A robot's torso shell is lowered onto its skirt, and the two meet edge to edge across the belly. On the right side, something fixed to the skirt must stop the torso's edge from swinging inward.

Datum: floor, midway between the drive wheels; x forward, y left, z up (mm).

- Torso's edge: through about (119, -46, 936) and (97, -67, 970). The skirt's edge runs 2 below it.
- Shared outer surface, as level superellipses (z: front x, half width, x of widest line, exponent): 920: 132, 101, 27, 2.2; 970: 121, 94, 10, 2.4; 1020: 119, 97, -8, 2.55.
- Walls inward from that surface: torso 2.5, skirt 3.5.
- The torso comes down from above and must not bind.
- Load: 50 N inward on the torso's edge.
- Nothing may show outside.
- 200 a year, indoors.

A tongue glued inside the skirt and standing up behind the torso's wall meets all of this but one need: its face shows in the 2 mm gap between the edges, 2.9 mm deep. It must be printed in black resin, so that the gap looks as dark there as beside it. It has to follow a surface that curves both ways, with a step where the two walls differ. Printing it in resin gives that shape without a tool.

The strip reaches 16 mm above and 16 mm below the torso's edge. The lower part is 2.5 mm thick and lies on the skirt's inside with a 0.15 mm glue line. The upper part steps outward to 3.25 mm and stops 0.4 mm short of the torso's wall, so the torso slides down freely yet can hardly move in.

It is about 38 mm wide, and the edge climbs across it at some 45 degrees. The thin section along the skirt's edge is thus about 64 mm long, and the top lies 12 mm from it, measured square to the edge. With 50 N spread along the top, it sees about 50 x 12 / 67 = 9 MPa. The worst case is all 50 N on the top's sharp corner, of about 40 degrees: there the 3.25 mm wall sees about 6 x 50 / (2 x tan 20° x 3.25²) = 39 MPa. A rigid resin with a strength of some 60 MPa carries both.

The part in FreeCAD (millimetres):

```python
"""Right bib strip."""

import math

import FreeCAD as App
import Part
from FreeCAD import Vector

HEM = 22
SEAM_X = -8  # where the front and back halves of torso and head meet
NECK_Z = 1348
SKIRT_WALL = 3.5
WALL = 2.5  # the mean wall of torso, head and arms; their inside is the tooled face, and the seams are sanded flush before painting
BOND = 0.15  # glue line between shells
BODY = [(-30, -220, 220, 220, 0, 2, 2, 0), (HEM, -247, 247, 247, 0, 2, 2, 0), (50, -255, 255, 255, 0, 2, 2, 0), (90, -260, 260, 260, 0, 2, 2, 0),
        (150, -261, 263, 260, 1, 2.05, 2, 0), (230, -255, 265, 256, 5, 2.1, 2, 0), (330, -242, 261, 247, 10, 2.1, 2, 0), (440, -223, 250, 232, 14, 2.05, 2, 0),
        (550, -199, 233, 213, 18, 2, 2, 0), (660, -167, 212, 187, 24, 2, 2, 0), (770, -125, 186, 154, 31, 2, 2, 0), (860, -85, 154, 122, 33, 2.05, 2.05, 0),
        (920, -56, 132, 101, 27, 2.2, 2.1, 0), (970, -44, 121, 94, 10, 2.4, 2.2, 0), (1020, -44, 119, 97, SEAM_X, 2.55, 2.3, 0), (1070, -53, 122, 107, SEAM_X, 2.55, 2.4, 3),
        (1130, -68, 129, 119, SEAM_X, 2.4, 2.5, 7), (1185, -79, 132, 127, SEAM_X, 2.3, 2.5, 11), (1222, -82, 117, 130, SEAM_X, 2.25, 2.5, 5), (1249, -79, 89, 125, SEAM_X, 2.3, 2.4, 0),
        (1269, -72, 64, 99, SEAM_X, 2.2, 2.2, 0), (1289, -60, 44, 62, SEAM_X, 2, 2, 0), (1308, -50, 33, 41, SEAM_X, 2, 2, 0), (1328, -46, 29, 35, SEAM_X, 2, 2, 0),
        (NECK_Z, -47, 31, 36, SEAM_X, 2, 2, 0), (1375, -50, 34, 39, SEAM_X, 2, 2, 0)]
CUT_TURN = 50  # degrees round from the front: torso, skirt and strip are all trimmed along this level direction
WAIST_Z = 1025  # torso's lower edge at the back
WAIST_GAP = 2
BIB_EDGE = [(0, 907), (6, 909), (13, 915), (27, 936), (42, 970), (60, 1000), (76, 1016), (90, WAIST_Z), (105, 1032)]  # degrees round from the front, z


def smooth(rows, run):
    """The natural cubic spline through rows, as a function of the distance along them."""
    steps = [b - a for a, b in zip(run, run[1:])]
    rates = [[(v - u) / h for u, v in zip(a, b)] for a, b, h in zip(rows, rows[1:], steps)]
    slopes = [rates[0], *rates]
    for _ in range(25):
        inner = [[(g * (3 * p - a) + h * (3 * q - b)) / (2 * (g + h)) for p, q, a, b in zip(rates[k], rates[k + 1], slopes[k], slopes[k + 2])] for k, (h, g) in enumerate(zip(steps, steps[1:]))]
        slopes = [[(3 * r - s) / 2 for r, s in zip(rates[0], slopes[1])], *inner, [(3 * r - s) / 2 for r, s in zip(rates[-1], slopes[-2])]]

    def row(s):
        k = min(max(sum(r <= s for r in run) - 1, 0), len(steps) - 1)
        h, t = steps[k], (s - run[k]) / steps[k]
        return [(1 + 2 * t) * (1 - t) ** 2 * a + t * (1 - t) ** 2 * h * p + t * t * (3 - 2 * t) * b + t * t * (t - 1) * h * q for a, b, p, q in zip(rows[k], rows[k + 1], slopes[k], slopes[k + 1])]

    return row


def oval(turn, fullness):
    """A point of the unit superellipse; fullness 2 is a circle."""
    c, s = math.cos(math.radians(turn)), math.sin(math.radians(turn))
    r = (abs(c) ** fullness + abs(s) ** fullness) ** (-1 / fullness)
    return c * r, s * r


def upright(turn, z, back, front, half, mid, before, behind, bust):
    """A point of a level section of body or head."""
    u, v = oval(turn, before if math.cos(math.radians(turn)) > 0 else behind)
    swell = bust * math.exp(-(((abs(v) - 0.5) / 0.24) ** 2)) * math.tanh(2.5 * u * u)
    return Vector(mid + (u * (front - mid) + swell if u > 0 else u * (mid - back)), v * half, z)


class Form:
    """A smooth surface through rows of sizes, and the solids that lie a given depth above or below it."""

    def __init__(self, section, rows, along):
        self.section = section
        self.run = [0]
        for a, b in zip(rows, rows[1:]):
            self.run.append(self.run[-1] + math.dist([a[i] for i in along], [b[i] for i in along]))
        self.row = smooth(rows, self.run)

    def point(self, s, turn, lift=0):
        """The point lifted off the surface."""
        at = lambda s, turn: self.section(turn, *self.row(s))
        normal = (at(s, turn + 0.5) - at(s, turn - 0.5)).cross(at(s + 0.5, turn) - at(s - 0.5, turn))
        normal.normalize()
        return at(s, turn) + normal * lift

    def where(self, column, size):
        """How far along the rows that size is reached."""
        low, high = 0, self.run[-1]
        while high - low > 0.001:
            low, high = ((low + high) / 2, high) if self.row((low + high) / 2)[column] / size < 1 else (low, (low + high) / 2)
        return low

    def levels(self, rows):
        run = self.run[slice(*rows)]
        return [a + (b - a) * k / 3 for a, b in zip(run, run[1:]) for k in range(3)] + run[-1:]

    def curve(self, s, lift, turns, flat):
        points = [self.point(s, turn, lift) for turn in turns]
        if flat:  # the loft's ends are plane
            middle = sum((self.point(s, turn, lift) for turn in (0, 90, 180, 270)), Vector()) * 0.25
            axis = (self.section(0, *self.row(s)) - self.section(180, *self.row(s))).cross(Vector(0, 1, 0))
            axis.normalize()
            points = [p - axis * (p - middle).dot(axis) for p in points]
        spline = Part.BSplineCurve()
        spline.interpolate(Points=points, Parameters=[float(k) for k in range(len(points))])
        return spline.toShape()

    def wall(self, outer, inner, sector, rows):
        """A sector of the wall between two depths."""
        levels, turns, wires = self.levels(rows), [sector[0] + 7.5 * k for k in range(round((sector[1] - sector[0]) / 7.5) + 1)], []
        for s in levels:
            faces = [self.curve(s, lift, turns, s in (levels[0], levels[-1])) for lift in (outer, inner)]
            ends = [Part.makeLine(faces[0].Vertexes[end].Point, faces[1].Vertexes[end].Point) for end in (0, 1)]
            wires.append(Part.Wire([faces[0], ends[1], faces[1], ends[0]]))
        return Part.makeLoft(wires, True, False, False, 8)


body_form = Form(upright, BODY, (0, 3))
FRONT = (-105, 105)
waist = lambda outer, inner, sector: body_form.wall(outer, inner, sector, (9, 17))


def facing(turn):
    """The level and the outward direction of an upright plane through the origin that looks so many degrees round from the front."""
    c, s = math.cos(math.radians(turn)), math.sin(math.radians(turn))
    return Vector(-s, c, 0), Vector(c, s, 0)


def bounded(points, *corners):
    """The area between a smooth edge and straight lines through the corners."""
    spline = Part.BSplineCurve()
    spline.interpolate(points)
    ends = [points[-1], *corners, points[0]]
    return Part.Face(Part.Wire([spline.toShape(), *(Part.makeLine(a, b) for a, b in zip(ends, ends[1:]))]))


BIB_STRIP, BIB_STRIP_T, BIB_LAP = (22.5, 45), 2.5, 16  # its sector, its wall, and how far it reaches above and below the torso's edge


def bib_strip():
    """The left one, which is mirrored for the right: bonded inside the skirt, it rises behind the torso's edge and keeps that from swinging inward."""
    (across, outward), back = facing(CUT_TURN), -SKIRT_WALL - BOND
    seats = [body_form.point(body_form.where(0, z), turn) for turn, z in BIB_EDGE[1:7]]
    edge = [(p.dot(across), p.z) for p in seats]
    place = lambda u, z: across * u + Vector(0, 0, z)

    def below(rise):
        outline = bounded([place(u, z + rise) for u, z in edge], place(edge[-1][0], 850), place(edge[0][0], 850))
        return outline.extrude(outward * 300)

    strip = waist(-WALL - 0.4, back - BIB_STRIP_T, BIB_STRIP).common(below(BIB_LAP))
    strip = strip.cut(waist(0, back, FRONT).common(below(0.5 - WAIST_GAP)))
    return strip.cut(below(-BIB_LAP))


result = bib_strip().mirror(Vector(0, 0, 0), Vector(0, 1, 0))
Part.show(result)
```
